In a drive wheel this shaft takes the motor's torque to the first gear and carries the brake. Positions are in mm from the gear-side face of its 6003 bearing, positive toward the brake.

- Coupling sleeve: 18 internal teeth, module 0.8, from −97 to −44; an O-ring at −40 seals on about 17 mm diameter. The motor shaft ends at −80.5.
- Seal lip for 17 mm, between −18.5 and −11.5.
- Bearings: 6003 from −10 to 0, 6002 from 18 to 27.
- Gear: 86 teeth, module 1.25, 65 mm away, from 2 to 16.
- Seal lip for 15 mm, from 28 to 35.
- Brake hub: 14 mm bore, 5 mm keyway, from 40 to 60.
- The shaft enters from the brake's side, through the 17 mm seal, with its 6003 fitted.
- 11.4 N m peak, 2,500 rpm; brake 8 N m.
- Runs in grease; 600 a year.

The centre distance leaves 18 teeth for the pinion: 2 × 65 / 1.25 − 86. At 25 mm over its tips, it is cut into the shaft itself. It is 16 mm long, so it overlaps the gear by 1 mm at each end.

The coupling end must pass the 17 mm seal. Its teeth are therefore 16 mm across and the land for the O-ring 16.9 mm. The teeth are 8 mm long, and the hob runs out in a 12 mm neck. That neck is the weakest place: 11.4 N m twist it with 34 MPa.

Apart from the neck and the circlip groove, diameters fall from the pinion to both ends, so each bearing is pressed on from its own side. Their seats are 0.01 mm over size, because these rings turn with the shaft. The brake's seat is 13.98 mm, with a closed keyway and a circlip groove behind the hub.

16MnCr5 is turned, hobbed and case hardened: hard teeth and seal tracks on a tough core. Seats and tracks are ground.

CAD program (build123d, mm):

```python
"""Input shaft, built along z toward the brake. The gear-side face of the 6003, from which the brief measures, is at z = 62."""

import math
from build123d import *

ROUND = "round"
KEYWAY = {5: (3, 2.3, 5), 6: (3.5, 2.8, 6), 8: (4, 3.3, 7)}  # DIN 6885: depth in the shaft and in the hub, and the key's height
BEARING = {6002: (15, 32, 9), 6003: (17, 35, 10), 6203: (17, 40, 12), 6204: (20, 47, 14)}
PRESSURE_ANGLE = 20
TIGHT = 0.01  # a bearing ring that turns under a load of fixed direction sits so much tight on a shaft: k5
SLIP = 0.02  # a shaft or spigot that is pushed together by hand is so much under: g6


def polar(radius, angle, centre=(0, 0)):
    return (centre[0] + radius * math.cos(math.radians(angle)), centre[1] + radius * math.sin(math.radians(angle)))


GEAR_FLOOR = 62
FIRST_MODULE = 1.25
INPUT_TEETH = 18
FIRST_BACKLASH = 0.06
INPUT_D, INPUT_BORE, INPUT_W = BEARING[6003]
INPUT_END_D, INPUT_END_BORE, INPUT_END_W = BEARING[6002]
COVER_BOSS = 80
AXLE_SEAL_Z = 43.5
COUPLING_MODULE, COUPLING_TEETH, COUPLING_BACKLASH, COUPLING_FACE, COUPLING_SPAN = 0.8, 18, 0.05, 8, 28  # the backlash is that of each piece
COUPLING_OD, COUPLING_LAND, NECK_D, NECK_L = COUPLING_MODULE * (COUPLING_TEETH + 2), INPUT_D - 0.1, 12, 9  # the hob runs out in the neck
SLEEVE_MOUTH = 7
SLEEVE_FROM = -42
SLEEVE_FLOAT = 0.5
ROTOR_STEP = SLEEVE_FROM + SLEEVE_MOUTH - SLEEVE_FLOAT
ROTOR_TIP = ROTOR_STEP + NECK_L + COUPLING_FACE
INPUT_END = ROTOR_TIP - COUPLING_FACE + COUPLING_SPAN
INPUT_STEP = INPUT_END + COUPLING_FACE + NECK_L
INPUT_OD, INPUT_COLLAR = FIRST_MODULE * (INPUT_TEETH + 2), 19
BRAKE_SHAFT, BRAKE_STEP, INPUT_TIP = 14, 102, 125
INPUT_SHAFT_SECTION = [
    (0, INPUT_END), (COUPLING_OD, INPUT_END, 1), (COUPLING_OD, INPUT_STEP), (COUPLING_LAND, INPUT_STEP + 1.5), (COUPLING_LAND, AXLE_SEAL_Z - 4),
    (INPUT_D + TIGHT, AXLE_SEAL_Z - 2), (INPUT_D + TIGHT, GEAR_FLOOR), (INPUT_COLLAR, GEAR_FLOOR), (INPUT_COLLAR, GEAR_FLOOR + 1),
    (INPUT_OD, GEAR_FLOOR + 1, 0.5), (INPUT_OD, COVER_BOSS - 1, 0.5), (INPUT_COLLAR, COVER_BOSS - 1), (INPUT_COLLAR, COVER_BOSS),
    (INPUT_END_D + TIGHT, COVER_BOSS), (INPUT_END_D + TIGHT, BRAKE_STEP - 1.5), (BRAKE_SHAFT - SLIP, BRAKE_STEP), (BRAKE_SHAFT - SLIP, INPUT_TIP, 0.5),
    (0, INPUT_TIP)]
CLIP_Z, CLIP_GROOVE, CLIP_SLOT = 122, 13.4, 1.1  # DIN 471, 14 x 1
BRAKE_KEY, BRAKE_KEY_L = 112, 16


def outline(section):
    """A half section with its corners broken, as points (radius, z, centre of the arc that ends there or None)."""
    points = []
    for before, corner, after in zip(section[-1:] + section[:-1], section, section[1:] + section[:1]):
        here = Vector(corner[0] / 2, corner[1])
        if len(corner) == 2:
            points.append((here.X, here.Y, None))
            continue
        back, on = ((Vector(p[0] / 2, p[1]) - here).normalized() for p in (before, after))
        half = math.radians(back.get_angle(on)) / 2
        size = corner[2] / math.tan(half) if ROUND in corner else corner[2]
        centre = here + (back + on).normalized() * (corner[2] / math.sin(half))
        start, end = here + back * size, here + on * size
        points += [(start.X, start.Y, None), (end.X, end.Y, (centre.X, centre.Y) if ROUND in corner else None)]
    return points


def half_section(section):
    points = outline(section)
    with BuildSketch(Plane.XZ) as sketch:
        with BuildLine():
            for a, b in zip(points[-1:] + points[:-1], points):
                if b[2]:
                    centre = Vector(b[2])
                    way = (Vector(a[:2]) + Vector(b[:2]) - centre * 2).normalized()
                    ThreePointArc(a[:2], centre + way * (Vector(a[:2]) - centre).length, b[:2])
                else:
                    Line(a[:2], b[:2])
        make_face()
    return sketch.sketch


def turned(section):
    with BuildPart() as piece:
        revolve(half_section(section), Axis.Z)
    return piece.part


def groove(d, mouth, z0, z1):
    """The room of a square groove, from its floor's diameter to beyond its mouth."""
    return turned([(d, z0), (mouth, z0), (mouth, z1), (d, z1)])


def flank(module, teeth, shift, thinning, low, high):
    """Points (radius, angle from the tooth's middle) of an involute flank."""
    alpha = math.radians(PRESSURE_ANGLE)
    pitch_r = module * teeth / 2
    base_r = pitch_r * math.cos(alpha)
    half = (module * (math.pi / 2 + 2 * shift * math.tan(alpha)) - thinning) / (2 * pitch_r) + math.tan(alpha) - alpha
    start = max(low, base_r)
    radii = [start + (high - start) * (k / 4) ** 1.5 for k in range(5)]
    return [(r, math.degrees(half - math.tan(math.acos(base_r / r)) + math.acos(base_r / r))) for r in radii]


def gear_outline(module, teeth, shift, thinning, root=None, tip=None):
    """Involute teeth, the first one on +x."""
    root = root or module * (teeth / 2 - 1.25 + shift)
    tip = tip or module * (teeth / 2 + 1 + shift) + 0.2
    side, step = flank(module, teeth, shift, thinning, root, tip), 360 / teeth
    with BuildSketch() as sketch:
        with BuildLine():
            for k in range(teeth):
                for way in (-1, 1):
                    points = [polar(r, k * step + way * a) for r, a in side]
                    Spline(*points) if teeth < 50 else ThreePointArc(points[0], points[3], points[4])
                    if side[0][0] > root + 0.01:
                        Line(polar(root, k * step + way * side[0][1]), points[0])
                ThreePointArc(*[polar(tip, k * step + way * side[-1][1]) for way in (-1, 0, 1)])
                ThreePointArc(polar(root, k * step + side[0][1]), polar(root, (k + 0.5) * step), polar(root, (k + 1) * step - side[0][1]))
        make_face()
    return sketch.sketch


def tooth_gaps(module, teeth, z0, z1, shift=0, backlash=0):
    """What the hob takes away between z0 and z1."""
    with BuildPart() as gaps:
        with BuildSketch(Plane.XY.offset(z0)):
            Circle(module * (teeth / 2 + 3))
            add(gear_outline(module, teeth, shift, backlash), mode=Mode.SUBTRACT)
        extrude(amount=z1 - z0)
    return gaps.part


def shaft_keyway(d, width, length, z):
    """A closed keyway on the shaft's +x side."""
    with BuildPart() as keyway:
        with BuildSketch(Plane((d / 2 - KEYWAY[width][0], 0, z), (0, 0, 1), (1, 0, 0))):
            SlotOverall(length, width)
        extrude(amount=width)
    return keyway.part


with BuildPart() as shaft:
    revolve(half_section(INPUT_SHAFT_SECTION), Axis.Z)
    add(tooth_gaps(FIRST_MODULE, INPUT_TEETH, GEAR_FLOOR + 1, COVER_BOSS - 1, backlash=FIRST_BACKLASH), mode=Mode.SUBTRACT)
    add(groove(CLIP_GROOVE, INPUT_D, CLIP_Z, CLIP_Z + CLIP_SLOT), mode=Mode.SUBTRACT)
    add(groove(NECK_D, INPUT_D, INPUT_STEP - NECK_L, INPUT_STEP), mode=Mode.SUBTRACT)
    add(tooth_gaps(COUPLING_MODULE, COUPLING_TEETH, INPUT_END, INPUT_END + COUPLING_FACE, backlash=COUPLING_BACKLASH), mode=Mode.SUBTRACT)
    add(shaft_keyway(BRAKE_SHAFT, 5, BRAKE_KEY_L, BRAKE_KEY), mode=Mode.SUBTRACT)

result = shaft.part
```
